A stepper motor drives a lead screw beside it through two equal gears. Design one gear that serves both shafts.

The shafts are 5 mm in diameter and 14.4 mm apart, and each has a flat 2 mm from its axis. On the lead screw the gear also keeps two bearings apart: their inner rings, 6.9 mm outside, are 11 mm from each other, and their outer rings lie in the same planes and must not be touched. The screw's flat runs from 1 to 5 mm above the lower ring. The gear room is 17 mm wide round each shaft.

The motor gives 0.12 N m and runs at up to 450 rpm, in both directions, with a little grease. 240 gears a year.

Equal gears 14.4 mm apart have a 14.4 mm pitch diameter. Module 0.8 with 18 teeth gives that, and a 16 mm outside diameter that clears the room by 0.5 mm all round.

The load is small: 0.12 N m / 7.2 mm = 17 N, or about 15 MPa at the root of a tooth 4.5 mm wide. Free-cutting brass is enough, and it runs well with little grease.

The blank is turned and the teeth are hobbed. A boss carries an M3 set screw 3 mm above the lower end, in the middle of the screw's flat. The boss is 12 mm in diameter, just under the 12.4 mm root circle, so the hob can run out over it.

The gear is 11 mm long and so fills the space between the bearings. Both ends step down to 6.8 mm and touch only the inner rings.

CAD program (build123d, mm):

```python
"""Slide gear."""

import math
from functools import cache
from build123d import *

UP = (0, 0, 1)
BACK = (0, 1, 0)
RIGHT = (1, 0, 0)
SUNK = (Align.CENTER, Align.CENTER, Align.MAX)
CUT = Mode.SUBTRACT


def cos(angle):
    return math.cos(math.radians(angle))


def stepped(start, *steps, lead=0.4):
    """The outline (diameter, z) of a shaft from its steps (diameter, length), chamfered at both ends."""
    points, z = [], start
    for d, length in steps:
        points += [(d, z), (d, z + length)]
        z += length
    first, last = steps[0][0], steps[-1][0]
    return [(first - 2 * lead, start), (first, start + lead), *points[1:-1], (last, z - lead), (last - 2 * lead, z)]


SLIP = 0.02
BACKLASH = 0.08
SLIDE_MODULE = 0.8
SLIDE_TEETH = 18
SLIDE_GEAR_W = 4.5
SLIDE_GEAR_OUTLINE = stepped(0, (6.8, 0.5), (12, 5), (SLIDE_MODULE * (SLIDE_TEETH + 2), SLIDE_GEAR_W), (6.8, 1), lead=0.2)
SLIDE_GEAR_BORE = 5 + SLIP


def at(point, way=UP, across=None):
    """A place whose z axis points along way."""
    across = across or (BACK if abs(way[0]) > 0.9 else RIGHT)
    return Plane(origin=point, z_dir=way, x_dir=Vector(across) - Vector(way) * Vector(way).dot(Vector(across))).location


def outline(*corners):
    """A flat shape through corners (x, y), or (x, y, radius) where they are rounded."""
    points = [c[:2] for c in corners]
    area = sum(a[0] * b[1] - a[1] * b[0] for a, b in zip(points, points[1:] + points[:1]))
    with BuildSketch() as shape:
        Polygon(*(points if area > 0 else points[::-1]), align=None)
        for x, y, radius in (c for c in corners if len(c) > 2):
            fillet(shape.vertices().sort_by_distance((x, y, 0))[0], radius)
    return shape.sketch


def turned(outside, bore=0, inside=None):
    """Revolves an outline (diameter, z) about z, round a plain bore or an inner outline."""
    inside = inside or [(bore, outside[0][1]), (bore, outside[-1][1])]
    revolve(Plane.XZ * outline(*((d / 2, z) for d, z in [*outside, *inside[::-1]])), Axis.Z)


def holes(points, way, d, depth, lead=0.0):
    """Holes from a face that looks along way."""
    with Locations(*(at(p, way) for p in points)):
        Cylinder(d / 2, depth, align=SUNK, mode=CUT)
        if lead:
            Cone(d / 2, d / 2 + lead, lead, align=SUNK, mode=CUT)


def gear_outline(teeth, module, first=0, last=None):
    """Involute teeth of 20 degrees, one of them on +x; first to last gives part of a ring."""
    pitch_r = teeth * module / 2
    base_r, tip_r, root_r = pitch_r * cos(20), pitch_r + module, pitch_r - 1.25 * module

    def involute(r):
        angle = math.acos(min(base_r / r, 1))
        return math.tan(angle) - angle

    def point(tooth, r, side):
        half = (math.pi / 2 - BACKLASH / 2) / teeth + involute(pitch_r) - involute(r)
        angle = 2 * math.pi * tooth / teeth + side * half
        return r * math.cos(angle), r * math.sin(angle)

    start_r, edges = max(base_r, root_r), []
    numbers = range(first, teeth if last is None else last + 1)
    for k in numbers:
        for side in (-1, 1):
            edges.append(Edge.make_three_point_arc(*(point(k, r, side) for r in (start_r, pitch_r, tip_r))))
            if start_r > root_r:
                edges.append(Edge.make_line(point(k, root_r, side), point(k, start_r, side)))
        edges.append(Edge.make_line(point(k, tip_r, -1), point(k, tip_r, 1)))
        edges.append(Edge.make_line(point(k, root_r, 1), (0, 0) if k == last else point(k + 1, root_r, -1)))
    if last is not None:
        edges.append(Edge.make_line((0, 0), point(first, root_r, -1)))
    face = Face(Wire(edges))
    return face if face.normal_at().Z > 0 else -face


@cache
def make_slide_gear():
    teeth_z = SLIDE_GEAR_OUTLINE[5][1]
    with BuildPart() as wheel:
        turned([(min(d, 12), z) for d, z in SLIDE_GEAR_OUTLINE], bore=SLIDE_GEAR_BORE)
        with BuildSketch(Plane.XY.offset(teeth_z)):
            add(gear_outline(SLIDE_TEETH, SLIDE_MODULE))
            Circle(4, mode=CUT)
        extrude(amount=SLIDE_GEAR_W)
        holes([(6, 0, 3)], RIGHT, 3, 6)
    return wheel.part


result = make_slide_gear()
```
